The underside of a robot's base has a round opening of 244 mm, closed by a steel lid 286 mm across that lies in a 288 mm recess, and we need the seal between the two, 300 a year. Eight M5 screws on a 268 mm circle hold the lid, and at each one a steel spacer, 10 mm across and 2 mm thick, sets the gap between the faces. The cell is full of oil mist and metal dust, the base must be IP67, and the spacers should stay in place while the lid is offered up from below.

The gap is fixed at 2 mm, so the seal has to be soft and thicker than that. I use closed-cell nitrile (NBR) foam, 3 mm thick, which the lid squeezes by a third. Closed cells keep oil from wicking through, and nitrile withstands mineral oil. EPDM foam swells and softens in it, closed cells or not, and couldn't be relied on to keep the base at IP67 in the oil mist. The seal is a flat ring, die cut in one piece so that there is no joint to leak.

The outside is 286 mm, like the lid, and the inside 246 mm, so that the foam stays 1 mm back from the edge of the opening. The eight holes are 9.6 mm, 0.4 less than the spacers, and grip them during assembly. Inside the holes, 6.2 mm of unbroken foam remains toward the opening, and 4.2 mm outside them.

The model, in CadQuery:

```python
"""Floor gasket."""

import cadquery as cq

FLOOR_OPENING, FLOOR_LID = 244, 286
FOAM, SPACER = 3, (5.3, 10)  # closed-cell nitrile (NBR) foam, for the oil mist, free; a steel spacer at each screw sets the gap
SPACER_HOLE = SPACER[1] - 0.4  # the foam keeps its spacers while the cover goes on
FLOOR_SCREWS = (268, 8)  # bolt circle, count

d = FLOOR_LID
thickness = FOAM
circle, count = FLOOR_SCREWS
opening = FLOOR_OPENING + 2

result = (
    cq.Workplane("XY")
    .circle(d / 2)
    .circle(opening / 2)
    .polarArray(circle / 2, 0, 360, count)
    .circle(SPACER_HOLE / 2)
    .extrude(thickness)
)
```
